At the back of a laboratory cabinet, one panel carries the supply units for four instruments: a 1.1 kg power rail, a 0.4 kg network switch and a 0.3 kg air manifold, all on its inner face. With x from the cabinet's middle and heights from the floor, it fits between covers at 559 and 680 mm on a cabinet 1595 mm long and meets M4 threads in the posts at x ±380 and ±755, heights 580 and 660. The units are centred at x 0, −567 and 567, height 640, with M4 threads 280, 100 and 70 mm to each side and a 24 mm inlet spigot in the middle; the rail's 72 x 32 mm breaker, centred at x 130, must be worked from outside. Each instrument's 7 mm cord (with a 24.6 x 16.6 mm connector), 5 mm network cable and 6 mm air hose pass together near x −670, −270, 130 and 530, the panel needs an M4 earth stud, and 40 are wanted a year.

Everything here lies in one plane, so the panel is a flat laser-cut sheet of 1.5 mm DC01, 1595 x 119 mm, with 1 mm to the covers above and below. The units weigh 1.8 kg together and hang close to the sheet's own plane, where it is stiff, so it needs no flanges.

The cord holes decide the layout. A connector of 24.6 x 16.6 mm measures 29.7 mm across its corners, so it passes a standard grommet with a 32 mm bore, which needs a 40 mm hole. The connector goes through first; the network cable and the air hose follow beside the 7 mm cord. Set at 590 mm, the hole at x 130 keeps 13 mm of steel below the breaker's window and 10 mm to the lower edge.

The window is 73.5 x 33.5 mm, 0.75 mm clear all round. Inlets get 25 mm holes and screws 4.5 mm. The earth stud sits at x 430, height 620, and the powder coat is masked round it for bare contact.

The model, in CadQuery:

```python
"""Service panel."""

import cadquery as cq

CABINET_L = 1595
TOWERS_EACH = 4
TOWER_PITCH = 400
SHEET = 1.5
CLEAR = {3: 3.4, 4: 4.5, 5: 5.5, 8: 9, 12: 13.5}  # clearance holes
FRAME_REAR = 698
POST_X = (380, 755)
SERVICE_Z = (560, 679)
SERVICE_SCREW_Z = (580, 660)
GROMMET_DX, GROMMET_Z, GROMMET_D, SERVICE_UNIT_Z, SERVICE_INLET_D = -70, 590, 40, 640, 24
BOND_X = 430
BOND_SERVICE_Z = 620
BREAKER_X, BREAKER_SIZE = 130, (72, 32)  # the power rail's switch and breaker stand out through the service panel
SERVICES = {"Power rail": dict(x=0, span=560, high=44, deep=44, ports=7, step=72, port=(24, 17), breaker=True),
            "Network switch": dict(x=-567, span=200, high=44, deep=30, ports=4, step=30, port=(12, 9)),
            "Air manifold": dict(x=567, span=140, high=30, deep=30, ports=4, step=30, port=(7, 7))}
SIDES = (-1, 1)


def both(xs):
    return [s * x for s in SIDES for x in xs]


BACK = cq.Plane((0, FRAME_REAR, 0), (1, 0, 0), (0, -1, 0))  # u is x, v is z, and the normal is -y
TOWER_X = [(k - (TOWERS_EACH - 1) / 2) * TOWER_PITCH for k in range(TOWERS_EACH)]
GROMMET_X = [x + GROMMET_DX for x in TOWER_X]
SERVICE_SCREWS = [(unit["x"] + s * unit["span"] / 2, SERVICE_UNIT_Z) for unit in SERVICES.values() for s in SIDES]

breaker_opening = (
    cq.Workplane(BACK)
    .pushPoints([(SERVICES["Power rail"]["x"] + BREAKER_X, SERVICE_UNIT_Z)])
    .rect(BREAKER_SIZE[0] + 1.5, BREAKER_SIZE[1] + 1.5)
    .extrude(-SHEET)
    .edges("|Y")
    .fillet(1)
)

panel = (
    cq.Workplane(BACK)
    .pushPoints([(0, sum(SERVICE_Z) / 2)])
    .rect(CABINET_L, SERVICE_Z[1] - SERVICE_Z[0])
    .extrude(-SHEET)
    .edges("|Y")
    .fillet(2)
    .pushPoints([(x, z) for x in both(POST_X) for z in SERVICE_SCREW_Z] + SERVICE_SCREWS)
    .circle(CLEAR[4] / 2)
    .cutBlind(-SHEET)
    .pushPoints([(x, GROMMET_Z) for x in GROMMET_X])
    .circle(GROMMET_D / 2)
    .cutBlind(-SHEET)
    .pushPoints([(BOND_X, BOND_SERVICE_Z)])
    .circle(2)
    .cutBlind(-SHEET)
    .pushPoints([(unit["x"], SERVICE_UNIT_Z) for unit in SERVICES.values()])
    .circle(SERVICE_INLET_D / 2 + 0.5)
    .cutBlind(-SHEET)
    .cut(breaker_opening)
)

result = panel
```
